A round cover closes the service opening in the side of a robot arm's shoulder, hides four screw holes that reach out to 64 mm from its centre, and must come off by hand without tools. It sits on a flat face 140 mm across. In the middle of that face is a collar with a 96 mm bore, 23 mm long, with a 0.5 mm lead-in at its mouth and a square edge at its far end; behind the collar 19 mm are free. The cover carries only its own weight and the knocks of indoor events, and 100 a year are wanted.

Hand removal rules out screws, and the collar's square rear edge offers a catch. I print the cap in ABS with its clips in one piece, then paint it; a mould wouldn't pay at this volume.

The disc is 137 mm across and 2.4 mm thick, so it covers the screw holes by 4.5 mm and stays inside the flat face. Four clips, each 20° of arc, run down the collar with 0.1 mm of play, and taper from 2 mm thick at the root to 1.1 mm at the barb. Their barbs stand 1.1 mm behind its edge, on 45° ramps that let go when the cap is pulled.

On a plain rim the hand would find nothing to pull at: it would lie flat on the face all round and stand only 2.4 mm high, 0.8 mm of it chamfered. So the rim's underside has two fingernail notches, opposite each other and midway between clips, each 20 mm wide, 1.2 mm high and 4 mm deep. They end 64.5 mm from the centre, so the screw holes stay covered by at least 0.5 mm however the cap is turned.

The cap is printed on its outer face, so the layers lie across the clips, their weak direction. That's why I use the collar's whole length. For a flat strip of an even 2 mm the strain is 1.5 × 2 × 1.1 / 23² = 0.6 %; the taper takes off about a third, and the clip's curve gives much of that back. A 45° thickening strengthens each root. Repeated snapping is to be tested.

The model, in build123d:

```python
"""Shoulder cap. z = 0 lies on the shell; four tapered clips reach down through its collar, and let go over ramps of 45 degrees."""

from build123d import *

UPRIGHT = Plane.XY  # levels on its normal are heights
SHOULDER_CAP, SHOULDER_CLIP = 68.5, 48
CAP_THICK, CLIP_LENGTH, CLIP_THICK, CLIP_ARC, CLIP_BARB, CLIP_PLAY, CLIP_ROOT = 2.4, 23, 2, 20, 1.1, 0.1, 2
NOTCH_DEPTH, NOTCH_WIDTH, NOTCH_HEIGHT = 4, 20, 1.2  # for a fingernail, in the rim's underside


def turned(profile, axis=UPRIGHT, arc=360):
    """A profile of (radius, level) points, revolved about the plane's normal."""
    with BuildPart() as body:
        with BuildSketch(Plane(axis.origin, x_dir=axis.x_dir, z_dir=-axis.y_dir)):
            Polygon(*profile, align=None)
        revolve(axis=Axis(axis.origin, axis.z_dir), revolution_arc=arc)
    return body.part


radius = SHOULDER_CAP
collar_radius = SHOULDER_CLIP

outer, inner, catch = collar_radius - CLIP_PLAY, collar_radius - CLIP_PLAY - CLIP_THICK, CLIP_PLAY - CLIP_LENGTH
barb, crest, tip = collar_radius + CLIP_BARB, -CLIP_LENGTH - CLIP_BARB, outer - 0.55 * CLIP_THICK
clip = [(inner, -CLIP_ROOT), (inner - CLIP_ROOT, 0), (outer, 0), (outer, catch), (barb, crest), (barb, crest - 0.6), (outer - 0.1, crest - 3.6), (tip, crest - 3.6), (tip, catch)]
with BuildPart() as cap:
    Cylinder(radius, CAP_THICK, align=(Align.CENTER, Align.CENTER, Align.MIN))
    chamfer(cap.edges().sort_by(Axis.Z)[-1], 0.8)
    with PolarLocations(radius, 2, 90):  # midway between clips
        Box(2 * NOTCH_DEPTH, NOTCH_WIDTH, NOTCH_HEIGHT, align=(Align.CENTER, Align.CENTER, Align.MIN), mode=Mode.SUBTRACT)
    add([turned(clip, UPRIGHT.rotated((0, 0, a - CLIP_ARC / 2)), CLIP_ARC) for a in range(45, 360, 90)])

result = cap.part
```
